A ring round an underwater propeller raises its thrust and keeps ropes and fingers from the blade tips.

- Propeller: 109 mm diameter, running in both directions, its blades centred 21 mm behind the ring's mouth.
- The ring is carried by three radial shoulder screws, 48 mm behind the mouth, at 60°, 180° and 300°. Each 8 mm shoulder ends 57.5 mm from the axis, under a head of 13 mm diameter and 5.5 mm height.
- The water pushes the ring along its axis with about 90 N, either way.
- The assembled thruster must pass through a round opening of 134 mm, so nothing may stick out.
- Sea water to 500 m. Eight per vehicle, 80 a year.

A small tip gap matters most, so the throat is 111 mm: 1 mm all round. Outside, 126 mm leaves 4 mm to the opening.

Acetal neither corrodes nor takes up much water, and a ring is quickly turned from tube; 80 a year would not pay for a mould. The 7.5 mm wall lets the screw heads sink 5.5 mm, flush with the outside. That leaves 2 mm of wall round each shoulder. A third of the load gives 30 N / (8 × 2) = 1.9 MPa there, which acetal bears easily.

The ring is 58 mm long, so 10 mm of material stands behind the screws' centres. Water enters from either end, so the inner edges of both are rounded: a long flare at the mouth and a 5 mm radius at the back.

The model, in OpenSCAD:

```openscad
// Duct.

$fn = 96;

DUCT_L = 58;
DUCT_R = 63;
THROAT_R = 55.5;
STRUTS = 3;
STRUT_Z = 48;
STRUT_FOOT = 27.5;
STRUT_L = 30;
STRUT_D = 8;
eps = 0.2;

function unit(v) = v / norm(v);

// Arc of radius r at corner p of a convex, counterclockwise outline
function corner(a, p, b, r, steps = 24) =
    let (
        u = unit(a - p),
        v = unit(b - p),
        half = acos(u * v) / 2,
        centre = p + unit(u + v) * r / sin(half),
        start = atan2(-u[1], -u[0]) - 90,
        sweep = 180 - 2 * half
    )
    [for (i = [0 : steps])
        let (t = start + sweep * i / steps)
        centre + r * [cos(t), sin(t)]];

// A closed outline through (x, y, corner radius)
module outline(points) {
    n = len(points);
    xy = [for (p = points) [p[0], p[1]]];
    polygon([for (i = [0 : n - 1])
        each corner(xy[(i + n - 1) % n], xy[i], xy[(i + 1) % n], points[i][2])]);
}

// Mouth and direction of a hole toward the Z axis
module radial(angle, radius, z) {
    rotate([0, 0, angle])
        translate([radius, 0, z])
            rotate([0, -90, 0])
                children();
}

module hole(d, depth) {
    translate([0, 0, -eps])
        cylinder(d = d, h = depth + eps);
}

STRUT_ANGLES = [for (k = [0 : STRUTS - 1]) 60 + k * 360 / STRUTS];

module duct_holes() {
    for (a = STRUT_ANGLES) {
        radial(a, DUCT_R, STRUT_Z)
            hole(13.5, DUCT_R - STRUT_FOOT - STRUT_L);
        radial(a, STRUT_FOOT + STRUT_L, STRUT_Z)
            hole(STRUT_D + 0.1, 6);
    }
}

// Half of the turned piece, in (radius, z)
module duct_section() {
    outline([
        [THROAT_R + 2.5, 0, 0.9],
        [DUCT_R - 2.5, 0, 0.9],
        [DUCT_R, 22, 120],
        [DUCT_R, DUCT_L, 2],
        [THROAT_R, DUCT_L, 5],
        [THROAT_R, 15, 40]
    ]);
}

module duct() {
    difference() {
        rotate_extrude($fn = 360) duct_section();
        duct_holes();
    }
}

duct();
```
